The user plugs a glove's air hose into its pump unit with this part, by feel and with one good hand. Depths are measured inward from the unit's front plane, on the port's axis.

The port has a lip that narrows to a 7.8 mm hole and ends at 3 mm. Two opposite notches, 44° wide and 9.8 mm across, pass through it. Behind the lip is a round space, 9.9 mm across and 2 mm deep, that allows a quarter turn. Then comes a socket with a coned mouth and a 7 mm bore from 6.3 to 9 mm.

Outside, the silicone hose has a 4 mm bore and a 7 mm outside diameter. Air runs from 80 kPa of vacuum to 140 kPa of pressure. A snagged hose pulls with 30 N, and the plug must not work loose by itself. Plan for 30,000 a year.

A push and a quarter turn is easy with one hand and can't be pulled out, so I use a bayonet. Two lugs, 40° wide and 1.7 mm thick, pass the notches and turn behind the lip. They bear on about 5 mm² together, so 30 N makes 6 MPa, which is light for acetal.

The 6.8 mm spigot carries a 4.5 x 1.5 mm O-ring in a 4.6 mm groove. In the 7 mm bore the gap is 1.2 mm, a squeeze of 20%. The ring's friction also keeps the plug from turning back. Free, the ring is just small enough to pass the lip untouched.

The grip has four ribs, from 13 mm down to 11.5 mm toward the hose. The hose goes over a barb 8 mm long and 5 mm wide, 1 mm over its bore; its hold at 30 N is to be tested. The airway widens from 2.2 to 2.7 mm, so one pin forms it.

The part in CadQuery (millimetres):

```python
"""Hose plug. Ribbed grip. A quarter turn takes its two lugs behind the port plate's lip; the O-ring seals in the socket and keeps it turned.

The origin lies on the axis at the grip's inner end, 0.2 outside the unit's front plane, and y points into the unit.
BAYONET_Y and PLUG_Y are measured from the unit's middle, which lies LENGTH / 2 behind that plane.
"""

import cadquery as cq

HOSE_BORE = 4
BARB_OVER, BARB_WALL = 1, 0.65
LENGTH = 132
FIT = 0.1
SOCKET_D = 9.7
SOCKET_BORE = 7
SPIGOT_L = 8.8
BAYONET_Y = -63
BAYONET_L = 1.7
BAYONET_ANGLE = 40
BAYONET_PLAY = 0.15
PLUG_RIBS, RIB_PITCH, RIB_T, RIB_D, RIB_ROOT = 4, 3, 1.8, 13, 8
O_RING, O_RING_AT, O_RING_GROOVE = (4.5, 1.5), 7, 2


def lathe(profile):
    """A solid about y from (radius, z) points, closed along the axis; z runs to -y."""
    points = [(0, profile[0][1]), *profile, (0, profile[-1][1])]
    return (
        cq.Workplane("XZ")
        .polyline(points)
        .close()
        .revolve(360, (0, 0), (0, 1))
        .rotate((0, 0, 0), (1, 0, 0), 90)
    )


def barb_profile(root, bore, length):
    radius = bore / 2
    return [(radius + 0.3, root), (radius + 0.3, root + length - 2.4), (radius + BARB_OVER / 2, root + length - 2.2), (radius + 0.15, root + length)]


def sector(inner, outer, start, angle, y, height):
    return (
        cq.Workplane("XY")
        .moveTo(inner, y)
        .rect(outer - inner, height, centered=False)
        .revolve(angle, (0, 0), (0, 1))
        .rotate((0, 0, 0), (0, 1, 0), start)
    )


PLUG_Y = -LENGTH / 2 - 0.2
PLUG_GRIP_L = (PLUG_RIBS - 1) * RIB_PITCH + RIB_T


def hose_plug_bore():
    return lathe([(1.1, -SPIGOT_L), (HOSE_BORE / 2 - BARB_WALL, PLUG_GRIP_L + 8)])


spigot, groove = SOCKET_BORE / 2 - FIT, SOCKET_BORE / 2 - 0.8 * O_RING[1]
profile = [(spigot - 0.3, -SPIGOT_L), (spigot, 0.3 - SPIGOT_L), (spigot, -O_RING_AT - O_RING_GROOVE / 2), (groove, -O_RING_AT - O_RING_GROOVE / 2),
           (groove, O_RING_GROOVE / 2 - O_RING_AT), (spigot, O_RING_GROOVE / 2 - O_RING_AT), (spigot, 0)]
for k in range(PLUG_RIBS):
    z, rib = k * RIB_PITCH, RIB_D / 2 - 0.25 * k
    profile += [(RIB_ROOT / 2, z), (rib - 0.4, z + 0.1), (rib, z + 0.5), (rib, z + RIB_T - 0.5), (rib - 0.4, z + RIB_T - 0.1), (RIB_ROOT / 2, z + RIB_T)]

plug = lathe(profile + barb_profile(PLUG_GRIP_L, HOSE_BORE, 8))
for turn in (0, 180):
    plug = plug.union(sector(groove, SOCKET_D / 2 - FIT, turn - BAYONET_ANGLE / 2, BAYONET_ANGLE, BAYONET_Y + BAYONET_PLAY - PLUG_Y, BAYONET_L))
plug = plug.cut(hose_plug_bore())

result = plug
```
